Below the swinging ring of a skateboard truck, a second spring works against the main one and lets the rider set the steering's stiffness with a nut. It surrounds a 9.53 mm kingpin. Its upper end stands in a round seat in the ring, 22.4 mm across and 2.5 mm deep. Its lower end stands in a steel cup washer, 18 mm across inside at the floor, whose 2 mm rim flares 14 degrees. These floors are 10.2 mm apart when the truck points straight, and tilt up to 24 degrees to each other as it steers. Around the washer, the ring's pocket is only 23 mm wide fore and aft. It must keep its spring outdoors; the yearly need is 100,000.

With a 22.4 mm seat at one end and an 18 mm washer at the other, the shape is a cone. I cast it in polyurethane of 90 Shore A, which springs and damps at once.

The wide end is 22 mm across and stays cylindrical for 3 mm, so it fills the 2.5 mm deep seat and centres the ring. From there it tapers to 18 mm over 8 mm, the same 14 degrees as the washer's rim. The narrow end keeps the washer small enough to swing in the pocket.

It is 11 mm tall in a 10.2 mm space. The 0.8 mm of squeeze takes out slack while the truck points straight. The bore is 9.6 mm, close to the kingpin. A 1.2 mm chamfer eases the lower end into the washer's corner.

The model, in CadQuery:

```python
"""Cone bushing."""

import math

import cadquery as cq

BUSHING_BORE = 9.6
CONE_D, CONE_TIP_D, CONE_H, CONE_LAND = 22, 18, 11, 3
CUP_CHAMFER, SEAT_CHAMFER = 1.2, 0.5  # of a bushing's end in its cup washer, and in the hanger
d = CONE_D
tip_d = CONE_TIP_D
height = CONE_H
land = CONE_LAND

# the cup chamfer is measured along the end face and along the slanted flank
flank_r, flank_h = (d - tip_d) / 2, height - land
along = CUP_CHAMFER / math.hypot(flank_r, flank_h)

result = (
    cq.Workplane("XZ")
    .polyline(
        [
            (BUSHING_BORE / 2, 0),
            (tip_d / 2 - CUP_CHAMFER, 0),
            (tip_d / 2 + along * flank_r, along * flank_h),
            (d / 2, height - land),
            (d / 2, height - SEAT_CHAMFER),
            (d / 2 - SEAT_CHAMFER, height),
            (BUSHING_BORE / 2, height),
        ]
    )
    .close()
    .revolve(360, (0, 0, 0), (0, 1, 0))
)
```
